- Forms the side wall of a table-top air unit for a rehabilitation glove and carries its air socket. 20,000 a year.
- Datum: table at z = 0, x and y from the middle of the plan.
- Below, the base ends at z = 19 with a bowed outline of 178 x 143 mm. Its lip stands 2 mm higher, 1.4 mm inside that outline.
- Above, the top frame starts at z = 63, 167 x 132 mm with R28 corners. Its rebate is 2.1 mm deep and starts 1.3 mm inside the outline.
- Four screws pull base and top together without touching this part.
- The socket's 42 x 15.5 mm mouth, corners R6, comes through the left wall at y = -6, z = 42. Its two 3.2 mm screw holes are at x = -75.5, y = -32 and 20; the ears' upper faces lie at z = 43.1. Tapping screws, 2.9 x 9.5, enter from below.
- Loads: 100 N down on the top, 20 N tug on the plug.
- Visible, indoor use.

The part is a visible ring between two fixed outlines, with screw points inside. At 20,000 a year I mould it in ABS.

The outline shrinks from 178 to 167 mm going up, so the core draws out downward. The wall is 2.4 mm. A 1 mm lip, 2 mm high, enters the top frame, and a rebate at the foot takes the base's lip with 0.1 mm of play. The lips locate the ring, so it needs no case screws of its own. Even the 1.3 mm left outside the lower rebate carries 100 N at under 0.2 MPa round the perimeter.

The socket window is 42.2 x 15.7 mm and needs a slide, because it lies across the draw. The two screw bosses run from the level of the upper edge down to z = 43.2 and open downward, so the core forms them too. They stand clear of the wall, and a web ties each one to it against a tug on the plug. The webs are 1.0 mm thick at the lower edge, which the draft brings to 1.4 mm at the top, 59% of the wall. About 60% is the limit behind a visible wall: webs of 1.8 mm would grow to 2.2 mm at the top, 92%, and sink marks would show beside the socket. At 1.0 mm each still takes its half of the 20 N tug at under 3 MPa.

The model, in build123d:

```python
"""Wall shell."""

import functools
import math
from build123d import *

DRAFT = 1
FINE_DRAFT = 0.6
PLUG_NOSE = (38, 11.5, 8)
PLUG_CORNER = 4
CASE_W, CASE_D, CASE_CORNER, WALL = 167, 132, 28, 2.4
BOW_FRONT, BOW_BACK, BOW_SIDE = 8.5, 1, 3  # rise of each side between the sharp corners
WAIST_Z = 19
BAND_Z = 63
SWELL_WAIST = 5.5
SWELL_MIDDLE = 3.8
LIP = 1
LIP_HEIGHT = 2
PLAY = 0.1
BOSS_D = 5.8
PILOT = 2.35
SOCKET_AT = (-88.5, -6, 42)
SOCKET_WALL = 1.8
SOCKET_FIT = 0.2
SOCKET_EAR, SOCKET_SCREW = 2.2, (13, 26)  # screws: behind the mouth, to each side


def lean(height, draft=DRAFT):
    return abs(height) * math.tan(math.radians(draft))


def cone(d0, d1, z0, z1):
    """A round pin along Z, d0 across at z0 and d1 at z1."""
    with BuildPart() as pin:
        with BuildSketch(Plane.XZ):
            Polygon((0, z0), (d0 / 2, z0), (d1 / 2, z1), (0, z1), align=None)
        revolve(axis=Axis.Z)
    return pin.part


def post(d, root, end):
    """A drafted post or core pin, d across at its free end."""
    return cone(d + 2 * lean(end - root, FINE_DRAFT), d, root, end)


def boss(root, end, d=BOSS_D, pilot=PILOT, depth=20):
    """A screw boss with its cored pilot hole and a lead-in."""
    way = math.copysign(1, end - root)
    depth = min(depth, abs(end - root) - 0.5)
    with BuildPart() as part:
        add(post(d, root, end))
        add(cone(pilot, pilot - 2 * lean(depth, FINE_DRAFT), end, end - way * depth), mode=Mode.SUBTRACT)
        add(cone(pilot + 0.7, pilot - 0.1, end, end - way * 0.4), mode=Mode.SUBTRACT)
    return part.part


def rib(length, width, root, end):
    """A drafted rib, of those sizes at its free edge."""
    grow = 2 * lean(end - root, FINE_DRAFT)
    with BuildPart() as part:
        with BuildSketch(Plane.XY.offset(root)):
            Rectangle(length + grow, width + grow)
        with BuildSketch(Plane.XY.offset(end)):
            Rectangle(length, width)
        loft(ruled=True)
    return part.part


def row(count, pitch):
    return [pitch * (k - (count - 1) / 2) for k in range(count)]


SOCKET_MOUTH = (PLUG_NOSE[0] + 2 * (SOCKET_FIT + SOCKET_WALL), PLUG_NOSE[1] + 2 * (SOCKET_FIT + SOCKET_WALL))
SOCKET_CORNER = PLUG_CORNER + SOCKET_FIT + SOCKET_WALL


@functools.cache
def plan(swell):
    """The case's outline, grown by swell: four bowed sides and round corners."""
    x, front, back = CASE_W / 2 - BOW_SIDE, BOW_FRONT - CASE_D / 2, CASE_D / 2 - BOW_BACK
    with BuildSketch() as at_band:
        with BuildLine():
            ThreePointArc((-x, front), (0, -CASE_D / 2), (x, front))
            ThreePointArc((x, front), (CASE_W / 2, (front + back) / 2), (x, back))
            ThreePointArc((x, back), (0, CASE_D / 2), (-x, back))
            ThreePointArc((-x, back), (-CASE_W / 2, (front + back) / 2), (-x, front))
        make_face()
        fillet(at_band.vertices(), CASE_CORNER)
    with BuildSketch() as grown:
        with BuildLine():
            for arc in at_band.edges():
                ThreePointArc([arc @ t + (arc @ t - arc.arc_center).normalized() * swell for t in (0, 0.5, 1)])
        make_face()
    return grown.face()


def hull(levels, inset=0, edge=0):
    """A body through the outline at the levels (z, swell); edge rounds the last one."""
    with BuildPart() as body:
        loft([Pos(0, 0, z) * plan(round(swell - inset, 3)) for z, swell in levels], ruled=len(levels) == 2)
        if edge:
            fillet(body.faces().sort_by_distance((0, 0, levels[-1][0]))[0].edges(), edge)
    return body.part


def band(z0, z1, swell):
    return hull([(z0, swell), (z1, swell)])


SHELL_LEVELS = [(WAIST_Z, SWELL_WAIST), ((WAIST_Z + BAND_Z) / 2, SWELL_MIDDLE), (BAND_Z, 0)]
SOCKET = Pos(*SOCKET_AT) * Rot(90, 90, 0)
SOCKET_SCREWS = [(SOCKET_AT[0] + SOCKET_SCREW[0], SOCKET_AT[1] + y) for y in row(2, 2 * SOCKET_SCREW[1])]
SOCKET_BOSS_Z = SOCKET_AT[2] + SOCKET_EAR / 2 + 0.1


def socket_cutter(out=3):
    with BuildPart() as cutter:
        with BuildSketch(Plane(SOCKET).offset(-out)):
            RectangleRounded(SOCKET_MOUTH[0] + 2 * PLAY, SOCKET_MOUTH[1] + 2 * PLAY, SOCKET_CORNER + PLAY)
        extrude(amount=out + 7)
    return cutter.part


with BuildPart() as webs:  # of the socket's bosses
    with Locations([(x - 8, y) for x, y in SOCKET_SCREWS]):
        add(rib(12, 1, BAND_Z, SOCKET_BOSS_Z))  # 1.4 thick at the top, under 60 % of the wall: no sink marks
    add(hull(SHELL_LEVELS, WALL / 2), mode=Mode.INTERSECT)
with BuildPart() as shell:
    add(hull(SHELL_LEVELS))
    add(band(BAND_Z, BAND_Z + LIP_HEIGHT, LIP - WALL))
    add([hull(SHELL_LEVELS, WALL), band(BAND_Z, BAND_Z + LIP_HEIGHT, -WALL)], mode=Mode.SUBTRACT)
    add(band(WAIST_Z, WAIST_Z + LIP_HEIGHT + PLAY, SWELL_WAIST - WALL + LIP + PLAY), mode=Mode.SUBTRACT)
    add(webs.part)
    with Locations(SOCKET_SCREWS):
        add(boss(BAND_Z, SOCKET_BOSS_Z, depth=18))
    add(socket_cutter(), mode=Mode.SUBTRACT)

result = shell.part
```
